Design the intermediate gear of a miniature servo, 10,000 a year, which turns greased at about 1,600 rpm and carries 0.087 N m at stall. Both its partners sit on one axis 5.7 mm away: a 12-tooth driving pinion (module 0.2, shift +0.3) up to z = 1.0, and above it a 46-tooth wheel (module 0.2, shift -0.3) from z = 1.05 to 2.6. Its own axis is held by a 1.0 mm bore from z = -1.15 to a thrust face at -0.15, with a motor pinion ending at z = -1.3 just below, and by a 1.505 mm bore that starts at z = 3.1 and is closed at 5.2.

With 5.7 mm centres and module 0.2, the driven wheel gets 45 teeth and the pinion 11. That pinion's roots are only 1.82 mm across. Bored for a 1.5 mm pin it would keep about 0.15 mm of wall, so I make gear and shaft one solid piece and let the shaft turn.

It is metal injection moulded in 420 stainless and hardened, then both journals are ground in one holding so that they run true to each other. The lower journal is 0.99 mm and the upper 1.49 mm, one on each side of the teeth, so neither mesh overhangs its support.

The wheel is 0.7 mm thick, enough for its 19 N of tooth force, and stays 0.35 mm below the large wheel that passes over it. The pinion is 2.2 mm long and covers that wheel's whole face. A 2.2 mm hub, 0.1 mm high, is the lower thrust face and keeps the wheel from rubbing; the shaft's top stops 0.1 mm short of the closed bore.

CAD program (CadQuery, mm):

```python
"""Second gear. Wheel and pinion are solid with their shaft, whose journals run in the 1.0 mm bore below and the 1.505 mm bore above; z = 0 is the wheel's underside."""

import math
import cadquery as cq

PIN_PLAY = 0.01
LEAD_IN = 0.3
FINE = 0.2
SHIFT, ROOT_FILLET = 0.3, 0.38  # in modules; the pinions gain the shift that the wheels lose, so the centres are standard
FAST_BACKLASH, SLOW_BACKLASH = 0.04, 0.02  # in the wheel's mesh, and in the pinion's
SECOND_WHEEL_N = 45
SECOND_PINION_N = 11
SECOND_FACE = 0.7
SECOND_L = 2.9
PIN_D = 1.5
TOWER_BORE = 1
SECOND_HUB_D, SECOND_HUB_H, SECOND_FOOT_L, SECOND_JOURNAL_L = 2.2, 0.1, 1, 2.2
RELIEF = 0.15


def polar(r, degrees):
    return r * math.cos(math.radians(degrees)), r * math.sin(math.radians(degrees))


def tip_d(module, teeth, shift):
    return module * (teeth + 2 + 2 * shift)


def gear_outline(module, teeth, shift, backlash, root_fillet=ROOT_FILLET, pressure=20):
    """Involute teeth 2.25 modules deep with filleted roots, the first one on +x. Each gear gives up half of its mesh's backlash."""
    angle, pitch_r, fillet_r = math.radians(pressure), module * teeth / 2, module * root_fillet
    base_r, root_r = pitch_r * math.cos(angle), pitch_r - module * (1.25 - shift)
    tip_r, foot_r = tip_d(module, teeth, shift) / 2, math.sqrt(root_r * (root_r + 2 * fillet_r))
    involute = lambda a: math.tan(a) - a
    at_base = (math.pi / 2 + 2 * shift * math.tan(angle) - backlash / 2 / module) / teeth + involute(angle)
    half = lambda r: math.degrees(at_base - involute(math.acos(min(base_r / r, 1))))
    start_r, step = max(base_r, foot_r), 360 / teeth
    middle_r = (start_r + tip_r) / 2
    at_root = half(foot_r) + math.degrees(math.asin(fillet_r / (root_r + fillet_r)))
    outline = cq.Workplane("XY").moveTo(*polar(root_r, -at_root))
    for mid in (k * step for k in range(teeth)):
        on_flank = lambda r, side: polar(r, mid + side * half(r))
        outline = outline.radiusArc(on_flank(foot_r, -1), fillet_r)
        if start_r > foot_r:
            outline = outline.lineTo(*on_flank(start_r, -1))
        outline = (
            outline.threePointArc(on_flank(middle_r, -1), on_flank(tip_r, -1))
            .threePointArc(polar(tip_r, mid), on_flank(tip_r, 1))
            .threePointArc(on_flank(middle_r, 1), on_flank(start_r, 1))
        )
        if start_r > foot_r:
            outline = outline.lineTo(*on_flank(foot_r, 1))
        outline = outline.radiusArc(polar(root_r, mid + at_root), fillet_r).threePointArc(
            polar(root_r, mid + step / 2), polar(root_r, mid + step - at_root)
        )
    return outline.close()


wheel = gear_outline(FINE, SECOND_WHEEL_N, -SHIFT, FAST_BACKLASH).extrude(SECOND_FACE)
pinion = gear_outline(FINE, SECOND_PINION_N, SHIFT, SLOW_BACKLASH).extrude(SECOND_L)
shaft = (
    cq.Workplane("XY")
    .circle((PIN_D - PIN_PLAY) / 2)
    .extrude(SECOND_L + SECOND_JOURNAL_L)
    .faces(">Z")
    .edges()
    .chamfer(LEAD_IN)
)
hub = cq.Workplane("XY").circle(SECOND_HUB_D / 2).extrude(-SECOND_HUB_H)
foot = (
    cq.Workplane("XY")
    .circle((TOWER_BORE - PIN_PLAY) / 2)
    .extrude(-(SECOND_HUB_H + SECOND_FOOT_L))
    .faces("<Z")
    .edges()
    .chamfer(RELIEF)
)

result = wheel.union(pinion).union(shaft).union(hub).union(foot)
```
